Under a drive's power board, at up to 354 V, lies an earthed aluminium heat sink. Put an insulating barrier on the sink. Origin: centre of its face. The board, 135 x 128 mm, is centred at (−17.5, 0), 9 mm above the metal. These must touch bare metal: the power module, 22 x 44.4 mm at (8.85, 12); the rectifier, 28.6 mm square at (−24, −41); a thermistor lug, 8 mm wide, screwed at (−16, 16) and reaching 14 mm down from there; and hexagonal spacers, 5.5 mm across flats, at (−56, 0), (−80, ±32), (40, −10.5) and (32, ±59). A grommet, 13 mm across, sits at (0, 49.5). The sink may reach 85 °C. Spacers are already fitted when the barrier goes on. 20,000 a year.

Everything that needs bare metal gets an opening; the rest of the area under the board is covered. I use 0.5 mm flame-retardant polycarbonate film, which stands 85 °C and is stiff enough to place in one piece. It is die-cut from self-adhesive stock.

The outline is 137 x 130 mm, so it extends 1 mm past the board on every side. The module and rectifier openings are 1 mm larger all round than the packages, which keeps the film out from under them: an edge caught there would lift a hot part off the sink.

The thermistor has a slot 10 mm wide with room beyond the lug for its wires. The grommet's hole is 15 mm. Spacer holes of 7.5 mm pass over the hexagons' 6.4 mm corners, and the narrowest web left, beside the outer spacers, is 2.25 mm.

CAD program (CadQuery, mm):

```python
"""Insulating sheet."""

import cadquery as cq

SINK_L = 160
FIN_PITCH = 8
NOTCH_DEEP = 23.5
POCKET_DEEP = 14
GROMMET_D = 13
FAN_Y = SINK_L / 2 - NOTCH_DEEP
LEAD = (0, FAN_Y - POCKET_DEEP / 2)
POWER_W, POWER_L, POWER_AT = 135, 128, (-17.5, 0)
FILM_T = 0.5
SPACERS = [(fin * FIN_PITCH, y) for fin, y in ((-7, 0), (-10, -32), (-10, 32), (4, 59), (5, -10.5), (4, -59))]
MODULE = (FIN_PITCH, 12)
MODULE_W = 22
MODULE_L = 44.4
MODULE_SHIFT = 0.85
BRIDGE = (-3 * FIN_PITCH, -41)
BRIDGE_W = 28.6
THERMISTOR = (-2 * FIN_PITCH, 16)  # on the sink, beside the module
LUG_L = 14


def rounded_sheet(at, width, length, radius):
    return (
        cq.Workplane("XY")
        .center(*at)
        .rect(width, length)
        .extrude(FILM_T)
        .edges("|Z")
        .fillet(radius)
    )


sheet = (
    rounded_sheet(POWER_AT, POWER_W + 2, POWER_L + 2, 2)
    .cut(rounded_sheet((MODULE[0] + MODULE_SHIFT, MODULE[1]), MODULE_W + 2, MODULE_L + 2, 1))
    .cut(rounded_sheet(BRIDGE, BRIDGE_W + 2, BRIDGE_W + 2, 1))
    .faces(">Z")
    .workplane(origin=(0, 0, 0))
    .moveTo(THERMISTOR[0], THERMISTOR[1] - LUG_L / 2)
    .slot2D(LUG_L + 10, 10, 90)
    .moveTo(*LEAD)
    .circle(GROMMET_D / 2 + 1)
    .pushPoints(SPACERS)
    .circle(7.5 / 2)  # the spacers bear on metal
    .cutThruAll()
)

result = sheet
```
